Needed: 320 a year of a part that holds two thrust bearings in the base of a joint motor.

Centre everything on the motor axis, with z = 0 at the base's upper face. The bearings have a 10 mm bore and a 30 mm outside diameter. Their outer rings start at 18.2 mm diameter and stand slightly proud of z = 0, so that they can be clamped.

The base is 49.9 mm across, with flats at x = ±19 past which the motor's leads run. Four M4 button screws at x = ±8.5, y = ±18.5 pass through it into the housing below. A motor can with a 50 mm bore surrounds it.

A rotor hub turns inside: 15 mm in diameter up to z = 3.5, and 24 mm above that. The motor's windings begin at z = 6, over the screws, whose heads are 2.2 mm high. The ball screw can push the outer rings upward with 3.5 kN, and the load reverses as the joint works. The place is dry and closed.

With the windings 6 mm above the base and screw heads of 2.2 mm in between, there is no height for a thick flange. The part must be thin and strong, so I cut a flat ring by laser from 42CrMo4, 2.66 mm thick. That leaves 1.1 mm between the heads and the windings.

The 25 mm bore covers the outer 2.5 mm of the bearing ring and stays clear of the inner ring, and of the 24 mm hub above. The outside is 49.4 mm, which drops into the can with 0.3 mm all round. Flats at ±19 mm repeat those of the base and let the leads by.

Four 4.3 mm holes take the M4 screws, which clamp ring, base and housing together, so the retainer needs no screws of its own. The screws sit about 6.4 mm outside the loaded ring. Averaged round a 14 mm radius, 3,500 × 6.4 / (88 × 2.66² / 6) gives about 216 MPa. The narrow sides at the flats, farthest from the screws, can see more, so the full thrust is still to be tested. The steel is blackened against rust.

The model, in build123d:

```python
"""Bearing retainer."""

import math
from collections import namedtuple
from build123d import *

STATOR_D = 50
BASE_FLAT = 19
RETAINER_T = 2.66
BASE_SCREWS = [(x, y) for x in (-8.5, 8.5) for y in (-18.5, 18.5)]
RING_LIP_D = 25
X, Y, Z = Vector(1, 0, 0), Vector(0, 1, 0), Vector(0, 0, 1)
CUT = Mode.SUBTRACT
About = namedtuple("About", "u v r")  # an outline runs round this centre: anticlockwise, or clockwise if r is negative
Stretch = namedtuple("Stretch", "start end centre sweep node")  # a straight has no centre


def stretches(points, closed):
    """Straights and arcs through corners (u, v), rounded corners (u, v, r) and About circles."""
    count = len(points)
    centres = [Vector(p[0], p[1]) for p in points]
    radii = [p.r if isinstance(p, About) else 0 for p in points]
    lines, arcs = [], {}
    for i in range(count if closed else count - 1):
        k = (i + 1) % count
        span = centres[k] - centres[i]
        way = span.normalized().rotate(Axis.Z, -math.degrees(math.asin(max(-1, min(1, round((radii[k] - radii[i]) / span.length, 12))))))
        lines.append([centres[i] - Z.cross(way) * radii[i], centres[k] - Z.cross(way) * radii[k], way])
    for i in range(count) if closed else range(1, count - 1):
        before, after = lines[i - 1], lines[i]
        sweep = math.degrees(math.atan2(before[2].cross(after[2]).Z, before[2].dot(after[2])))
        if radii[i]:
            arcs[i] = centres[i], sweep % math.copysign(360, radii[i])
        elif len(points[i]) > 2:
            back = points[i][2] * math.tan(math.radians(abs(sweep) / 2))
            before[1], after[0] = centres[i] - before[2] * back, centres[i] + after[2] * back
            arcs[i] = before[1] + Z.cross(before[2]) * math.copysign(points[i][2], sweep), sweep
    out = []
    for i, (start, end, way) in enumerate(lines):
        assert (end - start).dot(way) > -1e-6, f"radii overlap after {points[i]}"
        if i in arcs:
            out.append(Stretch(lines[i - 1][1], start, *arcs[i], i))
        if (end - start).length > 1e-6:
            out.append(Stretch(start, end, None, 0, i))
    return out


def outline(*points):
    """A sketch bounded by such straights and arcs."""
    edges = []
    for s in stretches(points, True):
        if s.sweep:
            edges.append(Edge.make_three_point_arc(s.start, s.centre + (s.start - s.centre).rotate(Axis.Z, s.sweep / 2), s.end))
        else:
            edges.append(Edge.make_line(s.start, s.end))
    return Face(Wire(edges))


def panel(u0, u1, v0, v1, r=0):
    return outline(*[(u, v, r) if r else (u, v) for u, v in ((u0, v0), (u1, v0), (u1, v1), (u0, v1))])


def disc(d, u=0, v=0):
    return Face(Wire.make_circle(d / 2, Plane((u, v, 0))))


def across(axis, at):
    """The sketch plane at that place on an axis: (y, z) across X, (x, z) across Y, (x, y) across Z."""
    return Plane.YZ.offset(at) if axis == X else Plane.XZ.offset(-at) if axis == Y else Plane.XY.offset(at)


def slab(sketches, axis, start, end, mode=Mode.ADD, at=Pos()):
    """Extrudes one sketch or several along an axis."""
    sketches = sketches if isinstance(sketches, list) else [sketches]
    extrude([at * (across(axis, start) * s) for s in sketches], end - start, dir=heading(at, axis), mode=mode)


def heading(frame, way):
    return (frame * Pos(way)).position - frame.position


def flat_piece(sketch, thickness, *cut_outs):
    with BuildPart() as p:
        slab(sketch, Z, 0, thickness)
        if cut_outs:
            slab(list(cut_outs), Z, 0, thickness, CUT)
    return p.part


def discs(d, spots):
    return [disc(d, *s) for s in spots]


def base_flats():
    """They let the motor's leads out on either side."""
    return [panel(BASE_FLAT, 30, -30, 30), panel(-30, -BASE_FLAT, -30, 30)]


result = flat_piece(disc(STATOR_D - 0.6), RETAINER_T, disc(RING_LIP_D), *base_flats(), *discs(4.3, BASE_SCREWS))
```
